- Pressure wall between the two housing halves of an air brake valve, and lower stop for its piston. Datum: the body's flat deck, on which it stands.
- Body: a round register, 80.3 mm across and 3 mm high, to centre on.
- Cover: a flat land at 10.5 mm; an 86 mm seal bore from 12.5 to 15.8 mm; an 82 mm bore from 17.8 mm up. This part must centre the cover. The cover's corner feet stay outside a 96 mm circle and take all bolt preload.
- Piston: its rim, 72.8 mm inside and 81.7 mm outside, must stop at 22 mm, with 6.6 kN.
- Seals: one 2.5 mm O-ring to the deck, 86 mm bore, and one to the cover.
- 13 bar inside, open air outside, -40 to +80 °C, spray.
- 100,000 a year.

Nothing slides on this part, so glass-filled nylon (PA6-GF30) will do. It is injection moulded through a diaphragm gate, which keeps it round and free of weld lines; the diaphragm is then bored out.

The ring is 22 mm high, which sets the piston's stop. The piston meets about 690 mm² of its top, at 6600 / 690 = 10 MPa. The pilot is 81.9 mm across at its foot. Draft takes it to 81.8 mm where the cover's 82 mm bore begins, so it centres the cover with about 0.1 mm of play a side. The shoulder ends at 10.4 mm, 0.1 mm under the cover's land, so the bolts can't squeeze the plastic and make it creep.

Both seal seats open along the mould's pull. The groove underneath is 1.85 mm deep, a 26 % squeeze, and its 90.6 mm outer wall grips the O-ring during assembly. The upper O-ring lies on a step round the pilot, with 18 % squeeze. Between the two seals the wall, measured radially, is about 4 mm at its thinnest: 1.3 x 39 / 4 = 13 MPa.

CAD program (OpenSCAD, mm):

```openscad
// Spacer ring. The pressure wall between deck and cover.

$fn = 96;

DRAFT = 1;
RIB_DRAFT = 0.6;
LEAD_H = 2;
GROOVE_W = 3.3;
GROOVE_ROUND = 0.4;
BORE_R = 41;
ROOF_Z = 43;
LAND_Z = 10.5;
SEAL_R = 43;
SEAL_Z = LAND_Z + LEAD_H + GROOVE_W;
REGISTER_R = 40.15;
EXHAUST_GAP = 3.8;
LIFT = 3.2;
STROKE = EXHAUST_GAP + LIFT;
RIM_H = 14;
RING_R = 47.5;
RING_RIM_H = 4.5;
RING_WALL_R = 44.8;
PILOT_R = BORE_R - 0.05;
RING_T = 3.2;
RING_BORE_R = REGISTER_R + 0.15;
RING_H = ROOF_Z - RIM_H - STROKE;
RING_STEP = LAND_Z - 0.1;  // the bolts clamp the feet, not the ring
DECK_GROOVE_R = 45.3;
DECK_GROOVE_H = 1.85;

function lean(length, angle = DRAFT) = length * tan(angle);

function unit(v) = v / norm(v);

// Arc of radius r that rounds the corner p between its neighbours a and b.
function corner_arc(a, p, b, r, steps = 12) =
    let (
        u = unit(a - p),
        v = unit(b - p),
        half = acos(u * v) / 2,
        centre = p + unit(u + v) * r / sin(half),
        start = p + u * r / tan(half) - centre,
        from = atan2(start[1], start[0]),
        turn = (cross(u, v) < 0 ? 1 : -1) * (180 - 2 * half)
    )
    [for (i = [0 : steps])
        centre + r * [cos(from + turn * i / steps), sin(from + turn * i / steps)]];

function xy(p) = [p[0], p[1]];

// Points are [x, y] for a sharp corner, [x, y, radius] for a round one.
function round_corners(points) =
    let (n = len(points))
    [for (i = [0 : n - 1])
        let (p = points[i])
        each len(p) < 3
            ? [p]
            : corner_arc(xy(points[(i + n - 1) % n]), xy(p), xy(points[(i + 1) % n]), p[2])];

inner = PILOT_R - RING_T;
groove = DECK_GROOVE_R - GROOVE_W;
shelf = SEAL_Z - GROOVE_W;

floor = [
    [groove, DECK_GROOVE_H, GROOVE_ROUND],
    [DECK_GROOVE_R, DECK_GROOVE_H, GROOVE_ROUND]
];
rim = [
    [RING_R - lean(RING_RIM_H), RING_RIM_H, GROOVE_ROUND],
    [RING_WALL_R, RING_RIM_H, GROOVE_ROUND]
];
shoulder = [  // keeps the O-ring above the cover's lead-in
    [SEAL_R - 0.1, RING_STEP, GROOVE_ROUND],
    [SEAL_R - 0.15, shelf]
];
pilot = [
    [PILOT_R, shelf, GROOVE_ROUND],
    [PILOT_R - lean(RING_H - shelf, RIB_DRAFT), RING_H, GROOVE_ROUND]
];
bevel = [
    [inner, shelf - 0.5, 2],
    [RING_BORE_R - 0.1, shelf - 4, 2]
];

module section() {
    polygon(round_corners([
        [RING_BORE_R, 0],
        [groove - 0.05, 0],
        each floor,
        [DECK_GROOVE_R + 0.05, 0],
        [RING_R, 0],
        each rim,
        [RING_WALL_R - lean(RING_STEP - RING_RIM_H), RING_STEP],
        each shoulder,
        each pilot,
        [inner - lean(RING_H - shelf, RIB_DRAFT), RING_H],
        each bevel
    ]));
}

module ring() {
    rotate_extrude($fn = 360) section();
}

ring();
```
